- Covers the circuit board and steadies the lead of a micro servo; the motor passes through it.
- Datum: the servo's top joint, z = 0. This cover starts at z −4.5, under a 22 × 8.5 mm layer with round ends and a locating lip 7.66 wide, 0.5 deep, which is round about x −6.75 and ends at x 0.9.
- Board: 6.7 wide as far as x 1.8, round end about x −6.75, underside at −4.9, parts and film down to −6.1. Its tongue, 4.2 wide, reaches x 3.8.
- Motor: 6 across at x 6.9, running down to −14.4. Two 0.5 mm wires come up its inner side.
- Lead: leaves toward the output end through a moulded sleeve 3 × 1.4, with a collar 3.8 × 2.2 × 0.7 that must take a pull. Its three crimped sockets, 1.5 square, go out the same way before their housing is fitted.
- Two M1 × 6 screws from below at (3.1, ±3.05), into threads that start at −4.5.
- Light; dry surroundings; 10,000 a year.

The board needs little depth and the lead needs more, so the cover is 2 mm deep at the output end and 4.9 mm at the motor, with a 45° slope between. The slope is about 4 mm long, room for a slot that a 2 mm side wall couldn't hold. The slot is 3.2 × 1.6 mm through 0.4 mm of wall and opens to 4.0 × 2.4 mm behind it, so the sleeve's collar bears on the inside when the lead is pulled.

I mill it from 6061-T6, because the floor under the board is only 0.4 mm thick. The board's room is 7.7 mm wide and fits over the lip.

The motor passes a 6.1 mm hole in a 0.5 mm floor, with a 1.6 mm notch beside it for the wires. The screw heads sink 0.7 mm, which leaves 1.8 mm of screw in the threads above.

CAD program (OpenSCAD, mm):

```openscad
// Bottom case.

$fn = 96;

LENGTH = 22;
WIDTH = 8.5;
END_X = (LENGTH - WIDTH) / 2;  // centres of the round ends
MIDDLE_H = 4.5;
SHALLOW_H = 2;  // bottom case at the output end
DEEP_H = 4.9;  // bottom case at the motor end
SLOPE_X = -0.6;  // where the 45 degree slope between the two begins
SHALLOW_Z = -MIDDLE_H - SHALLOW_H;
DEEP_Z = -MIDDLE_H - DEEP_H;
BOTTOM_EDGE_R = 0.3;
WALL = 0.4;
ROOM_W = WIDTH - 2 * WALL;
CORNER_R = 1.05;  // inside corners, for a 2 mm cutter
SCREW_CLEAR = 1.1;
BOTTOM_SCREWS = [for (sy = [-1, 1]) [3.1, sy * 3.05]];
SINK_D = 1.7;
SINK_H = 0.7;
MODULE = 0.3;
STAGES = [[7, 22], [7, 23], [7, 23], [7, 23], [8, 24]];  // pinion and wheel teeth, from the motor on
CENTRES = [for (s = STAGES) MODULE * (s[0] + s[1]) / 2];
OUTPUT_X = -END_X;
SLOW_X = OUTPUT_X + CENTRES[4];  // gear shaft next to the output
FAST_X = SLOW_X + CENTRES[3];  // gear shaft next to the motor
MOTOR_X = FAST_X + CENTRES[0];
MOTOR_D = 6;
MOTOR_PASS_D = 6.1;
MOTOR_ROOM_D = 7.2;
MOTOR_FLOOR_Z = DEEP_Z + 0.5;
NOTCH_D = 1.6;  // way in for the motor wires
NOTCH_X = MOTOR_X - MOTOR_D / 2 - 0.35;
BOARD_TONGUE_W = 4.2;
BOARD_PLAY = 0.1;
BOARD_ROOM_X = 2.1;
FLOOR_Z = SHALLOW_Z + WALL;
CHANNEL_X = 0.9;  // where the lead turns up to the board
CHANNEL_Z = -7.3;
EXIT_X = 0.9;  // middle of the slot in the slope
EXIT_Z = SHALLOW_Z - (EXIT_X - SLOPE_X);
SLEEVE_W = 3;
SLEEVE_T = 1.4;
SLEEVE_COLLAR = 0.4;  // stands out all round and bears behind the wall, which takes a pull on the lead
SLEEVE_PLAY = 0.1;
SLOT = [SLEEVE_W + 2 * SLEEVE_PLAY, SLEEVE_T + 2 * SLEEVE_PLAY];  // the crimped sockets pass it
SLOT_SEAT = [SLOT[0] + 2 * SLEEVE_COLLAR, SLOT[1] + 2 * SLEEVE_COLLAR];
SLOT_WALL = 0.4;
SLOT_DEPTH = 3.5;
eps = 0.01;

// Stadium block of height h below the middle case, with a rounded bottom edge.
module body(h) {
    r = BOTTOM_EDGE_R;
    translate([0, 0, -MIDDLE_H])
        hull()
            for (x = [-END_X, END_X])
                translate([x, 0, 0])
                    rotate_extrude()
                        hull() {
                            translate([WIDTH / 2 - r, r - h]) circle(r);
                            translate([0, -h]) square([WIDTH / 2 - r, h]);
                            translate([0, r - h]) square([WIDTH / 2, h - r]);
                        }
}

// Round about centre_x, square at end_x.
module d_shape(width, end_x, corner_r, centre_x = OUTPUT_X) {
    hull() {
        translate([centre_x, 0]) circle(d = width);
        for (sy = [-1, 1])
            translate([end_x - corner_r, sy * (width / 2 - corner_r)]) circle(corner_r);
    }
}

// Way for the board's tongue and the wires, as far as the motor.
module channel_outline(start_x) {
    half = BOARD_TONGUE_W / 2 + BOARD_PLAY;
    hull()
        for (x = [start_x + CORNER_R, MOTOR_X - CORNER_R], sy = [-1, 1])
            translate([x, sy * (half - CORNER_R)]) circle(CORNER_R);
}

// On the slope, at the lead's exit; z points into the case and x across it.
module on_slope() {
    translate([EXIT_X, 0, EXIT_Z])
        rotate([0, 45, 0])
            rotate([0, 0, 90])
                children();
}

// All that lies behind the slope, with the slope's side edges rounded.
module behind_slope() {
    r = BOTTOM_EDGE_R;
    on_slope()
        rotate([90, 0, 0])
            linear_extrude(4 * LENGTH, center = true) {
                hull()
                    for (sx = [-1, 1])
                        translate([sx * (WIDTH / 2 - r), r]) circle(r);
                translate([-WIDTH, r]) square([2 * WIDTH, LENGTH]);
            }
}

module slot(size) {
    hull()
        for (sx = [-1, 1])
            translate([sx * (size[0] - size[1]) / 2, 0]) circle(d = size[1]);
}

difference() {
    union() {
        body(SHALLOW_H);
        intersection() {
            body(DEEP_H);
            behind_slope();
        }
    }

    // rooms for the board, the wires and the motor
    translate([0, 0, FLOOR_Z])
        linear_extrude(SHALLOW_H) d_shape(ROOM_W, BOARD_ROOM_X, CORNER_R);
    translate([0, 0, CHANNEL_Z])
        linear_extrude(DEEP_H) channel_outline(CHANNEL_X);
    translate([MOTOR_X, 0, MOTOR_FLOOR_Z])
        cylinder(d = MOTOR_ROOM_D, h = DEEP_H);
    translate([MOTOR_X, 0, DEEP_Z - eps])
        cylinder(d = MOTOR_PASS_D, h = DEEP_H);
    translate([NOTCH_X, 0, DEEP_Z - eps])
        cylinder(d = NOTCH_D, h = DEEP_H + 2 * eps);

    // screws
    for (p = BOTTOM_SCREWS)
        translate([p[0], p[1], DEEP_Z - eps]) {
            cylinder(d = SCREW_CLEAR, h = DEEP_H + 2 * eps);
            cylinder(d = SINK_D, h = SINK_H + eps);
        }

    // the lead's way out, with a seat for the sleeve's collar
    on_slope() {
        translate([0, 0, -eps])
            linear_extrude(SLOT_WALL + 2 * eps) slot(SLOT);
        translate([0, 0, SLOT_WALL])
            linear_extrude(SLOT_DEPTH - SLOT_WALL) slot(SLOT_SEAT);
    }
}
```
